Each trailer has five of these lugs, fifty a year. Four hold a plastic paint tank down on its steel cross bearers. Each of the four reaches out horizontally from a bearer's upright side face. Under its floor the tank has a round pad of 42 mm diameter with a blind M8 thread, on an axis nominally 28 mm from that face; the pad rests on the lug, and the bolt comes from below with a 28 mm washer. The tank may sit up to 4 mm off in any direction, through moulding scatter and growth in the sun. Separate stops take the sideways shoves, so a tank lug sees only about 100 N upward when the empty tank hops. The fifth lug is welded upright under the drawbar, its width along the drawbar, and takes the safety rope if the hitch lets go; the trailer with 200 l of paint weighs about 3100 N. It works in rain and paint.

This lug must hold the tank down without ever locating it. So the hole is 20 mm for an 8 mm bolt, which leaves 6 mm of play all round against the 4 mm that the tank needs. At 4 mm off centre the 28 mm washer still just covers the hole.

I cut it by laser from 4 mm S235, 48 mm long and 40 mm wide. That leaves 10 mm of steel on both sides of the hole and beyond it. The straight edge is welded to the bearer, and the two free corners are rounded to 10 mm. 100 N at 28 mm bends the welded edge at about 26 MPa, so the plate has plenty in hand. Straight ahead, the safety rope pulls along the 40 mm width, where the plate is much stiffer: a forward pull of 3100 N, the loaded trailer's whole weight, bends that edge at about 81 MPa, about a third of the steel's yield strength. To the side the plate is ten times weaker: if the trailer swings and the same pull comes from more than about 11° aside, the edge yields and the lug bends toward the rope. A bent lug must be replaced before the trailer is towed again. It is galvanised together with the bearers, which coats the weld as well.

The part in CadQuery (millimetres):

```python
"""Tank lug."""

import cadquery as cq

LUG_L = 48
LUG_W = 40
LUG_T = 4
LUG_HOLE = 28
LUG_HOLE_D = 20
length = LUG_L
width = LUG_W
thickness = LUG_T
hole_at = LUG_HOLE
hole_d = LUG_HOLE_D

result = (
    cq.Workplane("XY")
    .box(length, width, thickness, centered=(False, True, False))
    .edges("|Z and >X")
    .fillet(width / 4)
    .cut(cq.Workplane("XY").center(hole_at, 0).circle(hole_d / 2).extrude(thickness))
)
```
